Each roller arm is a welded box hung on a hub. Inside it we need a web against the feed force; two per head, 120 a year.

Datum: the hub's axis, at the middle of the arm's width. The hub is 100 in diameter. The rear side plate's inner face is at +124 along the axis. Two cylinder levers, 15.9 thick and of radius 66 round the hub, are centred at -46.4 and +10.4. The motor plate's upper face is 226 below the axis. The web's plane passes through the hub's axis and leans 8.6° from plumb. Beyond -67 the space belongs to another lever and a moving link.

The roller pulls along the hub's axis with up to 19.7 kN, 411 below it, in both directions and with shocks.

The feed force tries to rack the arm sideways along its hub. A plate in the plane of that force resists it with little weight, so the web is flat S355, 7.9 thick, cut and welded in.

It runs from the hub's surface, 50 from the axis, to 227.8. With the lean of 8.6°, that lands on the motor plate. Along the axis, it reaches from the rear plate at +124 to -62, and so stays 5 clear of the lever and link in front.

Two notches, 16.2 wide and 16 deep, let it pass over the cylinder levers, which are then welded to it. Just below them, at 66 from the axis, the bending moment is 19.7 kN × 0.345 m = 6.8 kN m. If the web took all of it alone, its 186 width would see 148 MPa; the side plates take a share as well. At the notches, 154 of width is left, and the shear there is 16 MPa.

CAD program (build123d, mm):

```python
"""Arm web, drawn flat without its lean. X runs along the hub's axis from the datum, and Y from that axis down the arm.
The thickness runs from Z = 0; in the arm, its middle lies on the plane through the axis."""

import math
from functools import cache
from build123d import *

T8 = 7.94
T16 = 15.88
SLIP = 0.3  # play of a notch over the lever that is welded into it
ARM_Y = 240
FORK = 41
ARM_W = 280
ARM_HUB_D = 100
LEVER_R = 66
ARM_CYLINDER_Y = 222
ARM_WEB_FRONT = 62
ARM_WEB_FOOT = 227.8
CUT = Mode.SUBTRACT


def shape(points):
    """A face through corners (x, y), rounded corners (x, y, radius) and points (x, y, "arc") that an arc passes."""
    at = [Vector(p[0], p[1]) for p in points]
    edges, ends = [], []
    for k, p in enumerate(points):
        first = last = at[k]
        if len(p) == 3 and p[2] != "arc":
            u, v = (at[k - 1] - at[k]).normalized(), (at[(k + 1) % len(at)] - at[k]).normalized()
            half = math.radians(u.get_angle(v)) / 2
            first, last = at[k] + u * (p[2] / math.tan(half)), at[k] + v * (p[2] / math.tan(half))
            edges.append(Edge.make_three_point_arc(first, at[k] + (u + v).normalized() * (p[2] / math.sin(half) - p[2]), last))
        ends.append((first, last))
    for k, p in enumerate(points):
        if p[-1] == "arc":
            edges.append(Edge.make_three_point_arc(at[k - 1], at[k], at[(k + 1) % len(at)]))
        elif points[k - 1][-1] != "arc":
            edges.append(Edge.make_line(ends[k - 1][1], ends[k][0]))
    face = Face(Wire(edges))
    return face if face.normal_at().Z > 0 else -face


def outline(*points, mode=Mode.ADD):
    add(shape(points), mode=mode)


@cache
def make_arm_web():
    with BuildPart() as p:
        with BuildSketch():
            rear = ARM_W / 2 - T16
            outline((-ARM_WEB_FRONT, ARM_HUB_D / 2), (rear, ARM_HUB_D / 2), (rear, ARM_WEB_FOOT), (-ARM_WEB_FRONT, ARM_WEB_FOOT))
            with Locations(*[(ARM_CYLINDER_Y - ARM_Y + s * (FORK + T16) / 2, 0) for s in (1, -1)]):
                Rectangle(T16 + SLIP, 2 * LEVER_R, mode=CUT)
        extrude(amount=T8)
    return p.part


result = make_arm_web()
```
